Three motor wires and an antenna cable lie in the hollow arm of a folding drone, a glass-filled nylon channel open underneath, and this part closes it and the motor's recess for good against grass and fingers. Measured along the arm from its hinge axis, the channel starts at 4.4 mm, is 6.4 mm wide up to 17 mm, narrows to 3.8 mm at 58 mm, then flares into a round recess 16.3 mm across, centred at 79.1 mm and 3.5 mm to one side, while the arm's underside drops 1.4 mm on the way. A leg's flat face stands 6.9 mm outboard of the motor's axis, turned 16° to that same side; three screws with 3.2 mm heads, on a 10 mm circle at 60°, 180° and 300° from the leg's direction, end 1.8 mm above the underside and must stay reachable. Six ribs on the channel's walls, a pair each at 14, 38 and 60 mm, end 0.9 mm above the underside, and the cover lies on them. The drone flies outdoors, and 60,000 covers are needed a year.

Nothing loads this cover but a fingertip, so it can be thin, yet it must follow a tapering, curved arm. I mould it as one strip, 0.9 mm thick, that follows the arm's underside and lies flush with it. That leaves 0.9 mm under the screw heads.

The material is PA6-GF30, like the arm, so both take up moisture and change size alike. The cover is glued in, with 0.06 mm of play to each wall of the channel. It starts 5.1 mm from the hinge axis.

At the motor it becomes a disc of 16.15 mm, cut off flat 6.75 mm from the motor's axis, 0.15 mm short of the leg. Three holes of 3.6 mm let the 3.2 mm screw heads out, so the motor can be unscrewed with the cover in place, provided that the antenna cable is out of the way. That cable, 0.8 mm thick, crosses the recess to the leg, and laid straight it bars the screw at 180°. Nor may it be glued across the middle, where the end of the motor's spinning shaft stands 0.3 mm out of the recess's ceiling. Before the cover is glued in, the cable must be laid round along the recess's wall, which keeps it 2.7 mm from the screws' axes where 2.2 mm is needed, and held there with dabs of glue.

The part in FreeCAD (millimetres):

```python
"""Front left wire cover.

x runs along the arm from its hinge axis, and the motor's axis lies toward -y. z points up;
z = 0 lies 43.2 mm below the arm's underside at the hinge.
"""

import math
import FreeCAD as App
import Part
from FreeCAD import Vector

FRONT_ROTOR = (96.5, -73.5)
FRONT_PIVOT = (25, -39.5)
FRONT_ROOT = 43.2  # underside of the arm at its hinge
BARREL_R = 4.4
WALL = 1.0
SEAT_ROOM_R = 8.15
FRONT_OFFSET = 3.5
FRONT_BEAM = [(0, -4.2, 4.2, 54.4, 43.2), (17, -4.2, 4.2, 54.4, 43.2), (30, -3.8, 3.9, 54, 43.1), (58, -2.8, 3, 52.1, 42.8),
              (62, -3.1, 3, 51.4, 42.8), (67, -5, 3.3, 50, 42.6), (71, -8, 3.7, 49.1, 41.9), (76, -11.3, 4.3, 48.6, 41.8), (96, -11.3, 4.3, 48.6, 41.8)]
FRONT_LEG_TURN = -16
FRONT_LEG = [(7, 12.5, 9.4, 6.4), (6.9, 12.9, 12, 8.6)]
ARM_COVER = 0.9
SCREW_ACCESS = 3.6
BASE_SCREW_R = 5
FRONT_LENGTH = math.sqrt(math.dist(FRONT_ROTOR, FRONT_PIVOT) ** 2 - FRONT_OFFSET ** 2)
MOTOR = (FRONT_LENGTH, -FRONT_OFFSET)


def blend(rows, s):
    """The row at s, on smooth curves through rows that never overshoot them."""
    rates = [[(v - u) / (b[0] - a[0]) for u, v in zip(a[1:], b[1:])] for a, b in zip(rows, rows[1:])]
    slopes = [rates[0], *([2 * p * q / (p + q) if p * q > 0 else 0 for p, q in zip(a, b)] for a, b in zip(rates, rates[1:])), rates[-1]]
    k = max(min(sum(r[0] <= s for r in rows) - 1, len(rows) - 2), 0)
    h = rows[k + 1][0] - rows[k][0]
    t = (s - rows[k][0]) / h
    return [(1 + 2 * t) * (1 - t) ** 2 * a + t * (1 - t) ** 2 * h * p + t * t * (3 - 2 * t) * b + t * t * (t - 1) * h * q
            for a, b, p, q in zip(rows[k][1:], rows[k + 1][1:], slopes[k], slopes[k + 1])]


def spread(a, b, count):
    return [a + (b - a) * k / (count - 1) for k in range(count)]


def lean(height, degrees):
    return height * math.tan(math.radians(degrees))


def polar(r, degrees, about=(0, 0)):
    return about[0] + r * math.cos(math.radians(degrees)), about[1] + r * math.sin(math.radians(degrees))


def post(at, d, z0, z1):
    return Part.makeCylinder(d / 2, z1 - z0, Vector(*at, z0))


def beam(inset, start):
    """The arm's tapering beam with its bevelled back; it runs on below the underside."""
    sections, chamfer_size = [], 1.0 - 0.45 * inset
    for s in spread(start, FRONT_LENGTH - 3, 34):
        y0, y1, top, _ = blend(FRONT_BEAM, s)
        before, after = blend(FRONT_BEAM, s - 0.5), blend(FRONT_BEAM, s + 0.5)
        y0, y1 = y0 + inset * math.hypot(1, after[0] - before[0]), y1 - inset * math.hypot(1, after[1] - before[1])
        low, knee = FRONT_ROOT - 4, top - inset - chamfer_size
        out, tuck = lean(4, 1), lean(knee - FRONT_ROOT, 1)
        points = [(y0 - out, low), (y0 + tuck, knee), (y0 + tuck + chamfer_size, top - inset), (y1 - tuck - chamfer_size, top - inset), (y1 - tuck, knee), (y1 + out, low)]
        sections.append(Part.makePolygon([Vector(s, y, z) for y, z in points + points[:1]]))
    return Part.makeLoft(sections, True, False, False, 8)


def below_arm(rise=0.0, reach=30):
    """All that lies under the arm's underside."""
    line = [Vector(s, -reach, blend(FRONT_BEAM, s)[3] + rise) for s in spread(10, FRONT_LENGTH - 2, 24)]
    a, b = line[0], line[-1]
    corners = [b, Vector(FRONT_LENGTH + reach, -reach, b.z), Vector(FRONT_LENGTH + reach, -reach, -reach),
               Vector(-reach, -reach, -reach), Vector(-reach, -reach, a.z), a]
    curve = Part.BSplineCurve()
    curve.interpolate(Points=line, InitialTangent=Vector(1, 0, 0), FinalTangent=Vector(1, 0, 0))
    loop = Part.Wire([curve.toShape(), *Part.makePolygon(corners).Edges])
    return Part.Face(loop).extrude(Vector(0, 2 * reach, 0))


def leg_frame():
    return App.Placement(Vector(*MOTOR, 0), App.Rotation(Vector(0, 0, 1), FRONT_LEG_TURN))


def motor_screw_spots():
    return [polar(BASE_SCREW_R, FRONT_LEG_TURN + a, MOTOR) for a in (60, 180, 300)]


def left_arm_cover():
    """The strip that closes the wire channel and the seat from below; the motor's screws come out through it."""
    cover = beam(WALL + 0.06, BARREL_R + 0.7)
    cover = cover.fuse(post(MOTOR, 2 * SEAT_ROOM_R - 0.15, 10, 50))
    cover = cover.common(below_arm(ARM_COVER))
    cover = cover.cut(below_arm(0, 31))
    leg_x = FRONT_LEG[1][0] - 0.15
    leg_room = Part.makeBox(20 - leg_x, 20, 60, Vector(leg_x, -10, 0))
    cover = cover.cut(leg_room.transformed(leg_frame().toMatrix()))
    for at in motor_screw_spots():
        cover = cover.cut(post(at, SCREW_ACCESS, 10, 50))
    return cover.removeSplitter()


result = left_arm_cover()
Part.show(result)
```
